A waiter robot has two fixed feet near its front that touch the ground only when someone leans on its tray; design the post that holds each foot, 300 a year. Measured from the floor, the post hangs from the underside of a 5 mm steel plate at 85 mm, which has a hole for an M8 screw put in from above, and it carries a domed nylon glide 10 mm high with a stainless M6 x 10 stud, whose underside must stay 5 mm clear of the floor. One post may take 800 N upwards and 240 N sideways at the glide, and a magnetic tape sensor whose end is less than 10 mm away needs 25 mm free of magnetic steel.

The sensor decides the material: a steel post this close would disturb the tape's field, so it is aluminium 6061-T6. The glide's stud is less than 15 from the sensor, so it too must be non-magnetic, of stainless steel. The plate at 85, the glide's 10 and the 5 of clearance leave a length of 70.

The side force matters more than the weight. It acts 80 below the plate, so the moment at the top is 240 x 80 = 19.2 N m. A 16 mm bar with an M8 hole has a section modulus of 377 mm³ there, which gives 51 MPa. The 800 N adds about 5 MPa. Both are far below the alloy's yield.

Bar of 16 mm can be used as it comes, so the lathe only faces, drills and taps the two ends. The top thread is M8, 19 deep; a 20 mm screw through the plate uses 15 of it. The foot is tapped M6, 14 deep, for the 10 mm stud. Solid metal remains between the two holes.

The model, in FreeCAD:

```python
"""Nose post, the way up it hangs: z = 0 is its lower end, 15 above the floor.

FOOT_THREAD is the depth of the M8 thread at the top, BLOCK_THREAD that of the M6 thread at the lower end.
"""

import math
import FreeCAD as App
import Part
from FreeCAD import Vector

PITCH = {3: 0.5, 4: 0.7, 5: 0.8, 6: 1, 8: 1.25}
BLOCK_THREAD = 14
FOOT_THREAD = 19
CASTER_H = 85
NOSE_POST_D = 16
NOSE_GAP = 5
GLIDE = (20, 10)
NOSE_POST_Z = NOSE_GAP + GLIDE[1]
NOSE_POST_L = CASTER_H - NOSE_POST_Z


def drilled(d, depth, size, thread):
    """A blind hole from z = 0 down, with the drill's point and its thread."""
    r, tip = d / 2, d / 2 / math.tan(math.radians(59))
    bore = Part.makeCylinder(r, depth, Vector(0, 0, -depth))
    point = Part.makeCone(0, r, tip, Vector(0, 0, -depth - tip))
    mouth = Part.makeCylinder(size / 2, thread, Vector(0, 0, -thread))
    return bore.multiFuse([point, mouth]).removeSplitter()


def tap_hole(size, thread):
    return drilled(round(size - PITCH[size] + 0.01, 1), thread + 3 * PITCH[size], size, thread)


post = Part.makeCylinder(NOSE_POST_D / 2, NOSE_POST_L)
post = post.cut(tap_hole(8, FOOT_THREAD).translated(Vector(0, 0, NOSE_POST_L)))
post = post.cut(tap_hole(6, BLOCK_THREAD).rotated(Vector(0, 0, 0), Vector(1, 0, 0), 180))

result = post
Part.show(result)
```
